The lid of a centrifuge is locked by a small steel latch. This bush is the latch's pivot and holds it off its bracket.

- Distances are from the bracket's face, which has a 4.2 mm hole for an M4 pivot screw.
- The latch is 2 mm thick, with its near face at 7 mm and a 7.4 mm pivot hole. It swings 14° and must stay free when the screw is tight.
- A 9 mm washer lies under the screw's head.
- Only a 2 N spring, acting 14 mm from the pivot, returns the latch, so friction must stay low without servicing.
- Pulling at the locked lid loads the latch with 45 N across the pivot, 8 mm from the bracket.
- A space 16 mm across is free round the pivot.
- 20,000 a year, for use at 2 to 40 °C.

Low friction without servicing points to sintered bronze, which holds oil in its pores. The stepped shape has no cross holes, so it is pressed in one direction over a core rod.

The wide part is 11 mm across and 6.9 mm long, which puts its shoulder 0.1 mm from the latch. The 7.2 mm journal is 2.3 mm long for a 2 mm latch. The screw therefore clamps washer, bush and bracket together, while the latch keeps 0.3 mm of end play and 0.2 mm in its hole.

The 45 N load presses on the journal with 45 / (7.2 x 2) = 3 MPa, which is little for bronze. It also tries to tip the bush. With an 11 mm foot, a clamping force of 45 x 8 / 5.5 = 65 N is enough to keep it flat, and an M4 screw gives far more.

A 4.2 mm bore clears the screw and leaves the journal a 1.5 mm wall.

CAD program (build123d, mm):

```python
"""Latch bush."""

from build123d import *

LOCK_X = -83
BRACKET_X = -75
LATCH_T = 2
JOURNAL_D = 7.2
BUSH_D = 11


def turned(points):
    """A half section of (radius, z) points, revolved about z."""
    with BuildPart() as part:
        with BuildSketch(Plane.XZ):
            Polygon(*points, align=None)
        revolve(axis=Axis.Z)
    return part.part


shoulder = BRACKET_X - LOCK_X - LATCH_T / 2 - 0.1

result = turned([(2.1, 0), (BUSH_D / 2, 0), (BUSH_D / 2, shoulder), (JOURNAL_D / 2, shoulder), (JOURNAL_D / 2, shoulder + LATCH_T + 0.3), (2.1, shoulder + LATCH_T + 0.3)])
```
